- Side guard of a mowing deck. It keeps feet away from the blades, and the deck stands on it when it is parked.
- One design should serve the left and the right side.
- Heights are above level ground, y from the deck's middle.
- It is fixed under a steel plate at 158, with 3 mm of plastic pan between. The pan's side wall has its inner face at y = 283 there.
- Blades: tip circle of 128 mm radius about y = 122, lowest plane at 30. The disc's centre may lie up to 65 mm ahead of or behind the skid's middle.
- A steel rear guard is joined to it for good.
- Load: the parked deck, 28 kg, may rest on one skid alone. It also scrapes over stones.
- 8,000 a year.

The guard has to close the side and also reach under the blade tips, so I bend a C from 3 mm S355. A top flange lies under the pan. An upright stands at y = 277 to 280, clear of the pan's wall. A foot turns inward to y = 240, 10 mm under the edge of the tip circle. The foot lies from 20 to 23 mm above the ground, 7 mm below the lowest blades.

Seen from the side it is symmetrical: 240 mm long on top, 336 mm at its widest and 300 mm at the foot. Turned half round, the same piece fits the other side. Three holes, 65 mm apart, take self-clinching M6 nuts in the flange.

The foot has one slot along it, 30 mm long and in the middle, which leaves 270 mm of metal. With 275 N spread along its inner edge, about 20 mm away, that row sees 14 MPa. The foot's ends stay whole. Slots that ran out through them would leave a strip 12 mm wide that stands free for about 100 mm at each end. If the deck rested on a stone under the tip of a strip, 275 N x 100 mm / 18 mm³ would give about 1,500 MPa, and S355 yields at 355; some 64 N would already bend the strip for good, up toward blades that may run only 7 mm above it. A corner of the whole foot carries the 275 N 34 mm from the bend, over about as much width, at 183 MPa. The skid is powder coated after the rear guard is welded on.

The model, in CadQuery:

```python
"""Skid."""

import cadquery as cq

WALL = 3  # walls
SHEET = 3
CLINCH = {4: (5.4, 7.9, 2), 5: (6.4, 8.7, 2), 6: (8.7, 11, 4)}  # self-clinching nuts: hole, body, height; they take the screws where a sheet is thinner than the thread
FRAME_Z = 158
SKID_Y, SKID_FOOT_Y, SKID_Z = (253, 280), 240, 20  # the foot lies under the blades' lowest plane
SKID_SIDE = [(120, 160), (120, 112), (168, 76), (168, 64), (150, 34), (150, 10)]  # half of its side view, from its middle
SKID_NUTS = [(x, 264) for x in (-65, 0, 65)]

# Drawn about the middle of its length
(inner, outer), top = SKID_Y, FRAME_Z - WALL
bend = 2 * SHEET  # outer radius; the inner radius is the sheet's thickness

skid = (
    cq.Workplane("YZ")
    .moveTo(inner, top)
    .lineTo(outer - bend, top)
    .tangentArcPoint((bend, -bend))
    .lineTo(outer, SKID_Z + bend)
    .tangentArcPoint((-bend, -bend))
    .lineTo(SKID_FOOT_Y, SKID_Z)
    .lineTo(SKID_FOOT_Y, SKID_Z + SHEET)
    .lineTo(outer - bend, SKID_Z + SHEET)
    .tangentArcPoint((SHEET, SHEET))
    .lineTo(outer - SHEET, top - bend)
    .tangentArcPoint((-SHEET, SHEET))
    .lineTo(inner, top - SHEET)
    .close()
    .extrude(200, both=True)
)

side = (
    cq.Workplane("XZ")
    .polyline(SKID_SIDE + [(-x, z) for x, z in reversed(SKID_SIDE)])
    .close()
    .extrude(400, both=True)
    .edges("|Y and (>X or <X)")
    .fillet(4)
)
skid = skid.intersect(side)

# the foot's ends stay whole, so that no free strip can bend up into the blades
slot = cq.Workplane("XY", origin=(0, inner + 3, SKID_Z)).slot2D(30, 8).extrude(SHEET)
skid = skid.cut(slot)

skid = (
    skid.faces(">Z")
    .workplane(origin=(0, 0, top))
    .pushPoints(SKID_NUTS)
    .hole(CLINCH[6][0], SHEET + 1)
)

result = skid
```
